A robot hand's thumb swings through 90 degrees about a shaft at the heel of the palm. This part carries that shaft and the drive that turns it. Datum: the shaft axis is y; x points out of the palm; z is the drive's direction.

- A flat metal frame, 3.5 mm thick, lies behind at x = -11.5 mm.
- The thumb's swivel is 14 mm high, on a 3 mm shaft 22 mm long. A slot 8.4 mm wide at its mid-height, cut from the side away from the thumb to 4.5 mm past the shaft's axis, leaves room for the nut's guide and the links. Its flanged bushes need 4 mm H7 holes and have 0.4 mm flanges.
- The lead screw's axis is at x = -6 mm. Its nut, a barrel 6 mm across lying along y, travels from z = -10 to 0 and must not turn. Links run beside it, 6.2 mm apart inside.
- Behind the nut come two thrust bearings, 8 x 3.5 mm, 1 mm apart, a 0.2 mm shim, and a motor with a plain 8 mm nose, 3.5 mm long, with a flat.
- The nut pushes and pulls 121 N. The thumb's grip puts up to 2.3 N m across the shaft.
- 300 a year.

Shaft, nut guide, bearings and motor must agree, so they share one milled block of 7075 instead of a bolted stack.

Two lugs hold the bushes. Their inner faces are 14.9 mm apart, which with two flanges leaves 0.1 mm for the swivel. The grip's 2.3 N m over about 19 mm between the bushes is 121 N on each, light for lugs 4 mm thick.

The nut slides in a slot 6.06 mm wide whose walls stop it turning. The guide is only 5.4 mm wide, so it passes between the links with 0.4 mm on each side.

One plain 8 mm bore takes bearings and motor nose. A 1 mm wall at its end bears the thrust one way: 121 N / (π x 8 x 1) is 5 MPa. A circlip groove takes it the other way, so the motor bears none. An M2 set screw on the nose's flat holds the motor.

Three M2 threads from the back fix the bracket: one behind each lug and one in an ear beside the motor bore.

The model, in CadQuery:

```python
"""Swing bracket. Lies across the heel of the palm: origin on the swing axis, which is y; its back sits on the frame."""

import math
import cadquery as cq

BEARING_D = 8
BEARING_W = 3.5
THRUST_WALL = 1
WALL_HOLE = 5
THRUST_W = 1
SHIM_T = 0.2
END_PLAY = 0.1
FRONT_BEARING_Z = -THRUST_WALL - BEARING_W
REAR_BEARING_Z = FRONT_BEARING_Z - THRUST_W - BEARING_W
NOSE_Z = REAR_BEARING_Z - SHIM_T - END_PLAY
NOSE_L = 4.5
HOUSING_Z = NOSE_Z - NOSE_L
SET_SCREW_Z = -12
CIRCLIP_T, CIRCLIP_GROOVE, CIRCLIP_GROOVE_W = 0.8, 8.4, 0.9  # DIN 472 for an 8 mm bore: it takes the thrust toward the motor
NUT_D = 6
LEAD_IN = 0.3  # chamfer at the mouth of the bore for bearings and motor
SWING_BUSH = (3.06, 4, 3.9, 5.8)  # pressing closes the bore by 0.01, which leaves 0.04 on the m6 shaft
SCREW_X = -6
BRACKET_W = 11
BRACKET_BACK = -11.5
GUIDE, GUIDE_RIB = NUT_D / 2 + 0.03, 5.4  # half the nut's slot; width of a guide that passes between the links
SWING_WALL_Z = -13.2
LUG_IN, LUG_OUT, LUG_HALF, LUG_CHAMFER, LUG_FLOOR = 7.45, 11.5, 3.8, 2, -9.8
EAR_TOP, SWING_GUIDE_END = -6, 3
SWING_SCREWS = [(-9.5, 0), (9.5, 0), (-8.5, -22.5)]  # on the bracket


def back():
    """The plane of the bracket's back, drawn in y and z."""
    return cq.Workplane("YZ", origin=(BRACKET_BACK, 0, 0))


def outline(circles):
    """A string drawn anticlockwise round circles (x, y, r) on the back; r < 0 is a hollow corner, r = 0 a sharp one."""
    pairs = list(zip(circles, circles[1:] + circles[:1]))
    ways = [math.atan2(b[1] - a[1], b[0] - a[0]) + math.asin((a[2] - b[2]) / math.dist(a[:2], b[:2])) for a, b in pairs]

    def touch(c, way):
        return c[0] + c[2] * math.sin(way), c[1] - c[2] * math.cos(way)

    string = back().moveTo(*touch(circles[0], ways[-1]))
    for k, (a, b) in enumerate(pairs):
        if a[2]:
            sweep_angle = (ways[k] - ways[k - 1]) % math.copysign(math.tau, a[2])
            string = string.threePointArc(touch(a, ways[k - 1] + sweep_angle / 2), touch(a, ways[k]))
        string = string.lineTo(*touch(b, ways[k]))
    return string.close()


def drive_bore(wall_z, mouth):
    """From a housing's rear end: its mouth as (radius, depth), the bearing seat, and the screw's way through the thrust wall."""
    floor = -HOUSING_Z - THRUST_WALL
    points = [(0, 0), *mouth, (BEARING_D / 2, floor), (WALL_HOLE / 2, floor), (WALL_HOLE / 2, floor + 3), (0, floor + 3)]
    return (
        cq.Workplane("XZ", origin=(SCREW_X, 0, wall_z + HOUSING_Z))
        .polyline(points)
        .close()
        .revolve(360, (0, 0), (0, 1))
    )


def thumb_bore(wall_z):
    """One plain bore for bearings and motor, with the circlip's groove and the set screw's hole."""
    race, groove, near = BEARING_D / 2, CIRCLIP_GROOVE / 2, NOSE_L - CIRCLIP_T
    far = near + CIRCLIP_GROOVE_W
    bore = drive_bore(wall_z, [(race + LEAD_IN, 0), (race, LEAD_IN), (race, near), (groove, near), (groove, far), (race, far)])
    set_screw = cq.Workplane("YZ", origin=(SCREW_X, 0, wall_z + SET_SCREW_Z)).circle(2 / 2).extrude(10)
    return bore.union(set_screw)


end, ear = SWING_WALL_Z + HOUSING_Z, SWING_SCREWS[2]
half, rib, r = BRACKET_W / 2, GUIDE_RIB / 2, 2.2
flank = [(half, end, 0), (half, SWING_WALL_Z, 0), (rib + r, SWING_WALL_Z + r, -r), (rib, SWING_GUIDE_END, 0)]

bracket = outline([
    (-half, end, 0), (half, end, 0), (half + r, -LUG_HALF - r, -r), (LUG_OUT, -LUG_HALF, 0), (LUG_OUT, LUG_HALF, 0),
    (-LUG_OUT, LUG_HALF, 0), (-LUG_OUT, -LUG_HALF, 0), (-half - r, -LUG_HALF - r, -r),
]).extrude(LUG_FLOOR - BRACKET_BACK)
lugs = (
    back()
    .pushPoints([(side * (LUG_IN + LUG_OUT) / 2, 0) for side in (-1, 1)])
    .rect(LUG_OUT - LUG_IN, 2 * LUG_HALF)
    .extrude(LUG_HALF - BRACKET_BACK)
)
bracket = bracket.union(lugs).edges("|Y").edges(">X").chamfer(LUG_CHAMFER)

# the housing, and the rib that guides the nut
housing = outline(flank + [(-y, z, radius) for y, z, radius in reversed(flank)]).extrude(SWING_GUIDE_END - BRACKET_BACK)
nut_slot = (
    cq.Workplane("XZ")
    .center(SCREW_X, (SWING_WALL_Z + SWING_GUIDE_END) / 2)
    .rect(2 * GUIDE, SWING_GUIDE_END - SWING_WALL_Z)
    .extrude(BRACKET_W / 2, both=True)
)
bracket = bracket.union(housing).cut(nut_slot)

screw_ear = outline([
    (1 - half, end, 0), (1 - half, ear[1] + 8, 0), (-half, ear[1] + 8, 0), (-half - r, ear[1] + 3 + r, -r), (*ear, 3),
]).extrude(EAR_TOP - BRACKET_BACK)
swing_bore = cq.Workplane("XZ").circle(SWING_BUSH[1] / 2).extrude(LUG_OUT, both=True)
screw_holes = back().pushPoints(SWING_SCREWS).circle(2 / 2).extrude(EAR_TOP - BRACKET_BACK)
bracket = bracket.union(screw_ear).cut(thumb_bore(SWING_WALL_Z)).cut(swing_bore).cut(screw_holes)

result = bracket
```
